Background: a 32 mm double-acting air cylinder with position switches on its barrel needs a piston, 10,000 a year.

- It runs in a 32 H9 aluminium bore at up to 800 mm/s. Metal must not touch the bore.
- The caps' inner faces are 126 mm apart. The piston carries a 3 mm buffer on each face and must travel 100 mm with 0.5 mm to spare.
- An 8.47 mm rod shank passes through it. Two spigots with 14 mm ends clamp it with 3,750 N; a hard landing adds up to 3.5 kN.
- It carries bought parts: a two-way seal 32 x 24 x 3, a split guide ring 32 x 29 x 5, two half-ring magnets 31 x 22 x 4, and an O-ring 8.5 x 1.5 that seals on the shank.
- The magnets must trip switches outside the barrel.
- Pressure is 1.0 MPa from either side, 1.5 MPa at proof.

The length follows from the room: 126 - 6 - 100.5 = 19.5 mm, and three outside grooves have to share it. From the front they are the seal at 2 mm, the magnets at 7 mm and the guide ring at 12.8 mm. The lands between and beside them are 1.5 to 2 mm thick.

Steel would draw the magnets' field away from the switches, so the piston is 6061-T6 aluminium. It is turned from bar with all grooves and the bore in one chucking, which keeps them concentric.

The outside is 31.2 mm, 0.4 mm clear of the bore on each side. The guide ring stands out further and touches first.

The 8.5 mm bore has an inside groove, 10.9 mm across, for the O-ring, so air cannot leak along the shank. The clamp presses on about 76 mm² at each face: 49 MPa, or some 95 MPa in a hard landing.

The part in CadQuery (millimetres):

```python
"""Piston."""

import cadquery as cq

BORE = 32
STROKE = 100
OVER_CAPS = 94 + STROKE
BREAK = 0.3
CAP_L = 26
SPIGOT_L = 8
BARREL_L = OVER_CAPS - 2 * CAP_L
OVERTRAVEL = 0.5  # to spare: a stop outside the cylinder ends the stroke before the front buffer lands
BUFFER_L = 3
PISTON_D = 31.2
PISTON_L = BARREL_L - 2 * SPIGOT_L - 2 * BUFFER_L - STROKE - OVERTRAVEL
PISTON_HOLE = 8.5
SEAL_GROOVE = (24, 2, 3.25)  # root diameter, start, width, for piston seal 32 x 24
MAGNET_HOLE = 22
MAGNET_L = 4
MAGNET_PLAY = 0.3
MAGNET_GROOVE = (MAGNET_HOLE - MAGNET_PLAY, 7, MAGNET_L + MAGNET_PLAY)
GUIDE_GROOVE = (29, 12.8, 5)  # for guide ring 32 x 29
INNER_GROOVE = (10.9, 3, 2)  # for O-ring 8.5 x 1.5


def section(points):
    """Half section through (diameter, z) points, to be revolved about the plane's normal."""
    return cq.Workplane("XZ").polyline([(d / 2, z) for d, z in points]).close()


face = [(PISTON_HOLE, BREAK), (PISTON_HOLE + 2 * BREAK, 0), (PISTON_D - 2 * BREAK, 0), (PISTON_D, BREAK)]
piston = section(face + [(d, PISTON_L - z) for d, z in face[::-1]]).revolve(360, (0, 0, 0), (0, 1, 0))
for root, start, width in (SEAL_GROOVE, MAGNET_GROOVE, GUIDE_GROOVE):
    piston = piston.cut(
        cq.Workplane("XY").workplane(offset=start).circle(BORE / 2).circle(root / 2).extrude(width)
    )
root, start, width = INNER_GROOVE
piston = piston.cut(cq.Workplane("XY").workplane(offset=start).circle(root / 2).extrude(width))

result = piston
```
